- Job: cushion the forearm under the rigid cuff of a powered hand exoskeleton, for half-hour sessions.
- Cuff underside, seen from its rear: 38 mm flat in the middle, then curved down on each side at 17.5 mm radius through 60°.
- Lengthwise, from the cuff's rear edge at 0: its front end is at 59.3 mm.
- Two openings in the flat, each 16 mm long and 34 mm wide, are centred at 14.8 and 36.8 mm. Electronics lie above them, so they must be covered.
- Load: about 50 N from the strap, spread over the forearm.
- Dry indoor use, with sweat and sleeves.
- 20 a year.

The liner has to spread 50 N and keep the cuff's edges off the skin. I use 3 mm self-adhesive EVA foam, cut flat on the laser and bent warm over a form, which is the only tool it needs.

It follows the 38 mm flat and turns down through 50° on each side. The cuff goes on to 60°, so the foam's edge stays backed by the shell and isn't easily peeled up by a sleeve. The inner radius becomes 14.5 mm.

Lengthwise it runs from 2.8 mm to 58.3 mm, just inside both ends of the cuff, which is 55.5 mm. That covers both openings with a bonded margin all round. Its flat blank is about 66 mm wide. Seen from above, the bent foam is 38 + 2 x 14.5 x sin 50° = 60 mm wide, and over the two openings nothing backs it, so the pressure is 50 / (55.5 x 60 - 2 x 16 x 34) = 0.022 MPa. It is one plain piece, without holes.

CAD program (CadQuery, mm):

```python
"""Wrist liner, as worn: X runs forward, with the cuff's rear edge at x = -75.8 and its middle at y = 3.5, and Z is up."""

import math
import cadquery as cq

LINER_T = 3
WRIST_Y = 3.5
HOUSING_BACK = -78
BASE_TOP = 8.5
BASE_T = 2.5
BASE_FLAT = 19
BASE_R = 20
BASE_FRONT = -16.5


def polar(origin, angle, along):
    a = math.radians(angle)
    return origin[0] + along * math.cos(a), origin[1] + along * math.sin(a)


def cuff(x, inner, outer, wrap):
    """A band over the forearm, across X: flat on top, and bent down through wrap degrees at each side."""
    z = BASE_TOP - BASE_R
    left, right = (WRIST_Y - BASE_FLAT, z), (WRIST_Y + BASE_FLAT, z)
    return (
        cq.Workplane("YZ", origin=(x, 0, 0))
        .moveTo(*polar(left, 90 + wrap, outer))
        .threePointArc(polar(left, 90 + wrap / 2, outer), polar(left, 90, outer))
        .lineTo(*polar(right, 90, outer))
        .threePointArc(polar(right, 90 - wrap / 2, outer), polar(right, 90 - wrap, outer))
        .lineTo(*polar(right, 90 - wrap, inner))
        .threePointArc(polar(right, 90 - wrap / 2, inner), polar(right, 90, inner))
        .lineTo(*polar(left, 90, inner))
        .threePointArc(polar(left, 90 + wrap / 2, inner), polar(left, 90 + wrap, inner))
        .close()
    )


WRIST_LINER_FROM, WRIST_LINER_TO, WRIST_LINER_WRAP = HOUSING_BACK + 5, BASE_FRONT - 1, 50

outer = BASE_R - BASE_T
liner = cuff(WRIST_LINER_FROM, outer - LINER_T, outer, WRIST_LINER_WRAP).extrude(WRIST_LINER_TO - WRIST_LINER_FROM)

result = liner
```
